A warehouse robot charges by driving its nose over a dock's sprung blades, each of which must meet one of these parts and pass 16 A at 48 V. Take the axis of its M5 terminal screw and the plane where the pressed blade touches it as datum. The part lies in a plastic channel 10.6 mm wide, open below, whose roof is 6 mm above that plane and which runs from 22 mm ahead of the axis to 8.5 mm behind it. The blade is 6 mm wide, comes in from the front and stands up to 4 mm above the plane until it is pressed down. From above, an 8 mm brass sleeve bears on the part, and the screw reaches 5.8 mm into it. The blade wipes it at every docking, and 600 are needed a year.

The contact carries current and gets wiped, so it is solid copper bar, nickel plated against tarnish. At 10 × 6 mm it fills the channel's height and leaves 0.3 mm at each side. Across the screw hole 30 mm² remains, so 16 A is about 0.5 A/mm².

The blade arrives up to 4 mm too high and has to be pressed down. The front end is therefore mitred at 30°, over the full 6 mm of height, and the blade slides down this 10.4 mm ramp. Behind it lies 19.6 mm of flat contact face.

The bar is 30 mm long, from 22 mm ahead of the screw to 8 mm behind. The M5 thread goes right through, and the screw nominally ends 0.2 mm short of the face. That is too little: an M5 × 12 screw may be 0.35 mm over length, and its end then stands 0.15 mm proud, in the blade's way. A 1 mm washer must therefore go under the screw's head; the screw then reaches 4.8 mm into the bar and ends 1.2 mm short of the face, or 0.85 mm with the longest screw. Sawing, mitring and tapping are all it needs.

The part in OpenSCAD (millimetres):

```openscad
// Charging contact.

$fn = 96;

LENGTH = 910;
END_Y = LENGTH / 2;
SHOE_FRONT = 1 - END_Y;
CONTACT_Y = -414;
CONTACT = [10, 30, 6];
FUNNEL_L = 18;
CONTACT_RAMP = 30;
eps = 0.01;

CONTACT_FRONT = SHOE_FRONT + FUNNEL_L;
RAMP_L = CONTACT[2] / tan(CONTACT_RAMP);

front = CONTACT_FRONT - CONTACT_Y;
width = CONTACT[0];
length = CONTACT[1];
high = CONTACT[2];

module bore(d, z0, z1) {
    translate([0, 0, z0 - eps])
        cylinder(d = d, h = z1 - z0 + 2 * eps);
}

difference() {
    rotate([90, 0, 90])
        linear_extrude(height = width, center = true)
            polygon([
                [front + RAMP_L, 0],
                [front + length, 0],
                [front + length, high],
                [front, high]
            ]);
    bore(5, 0, high);
}
```
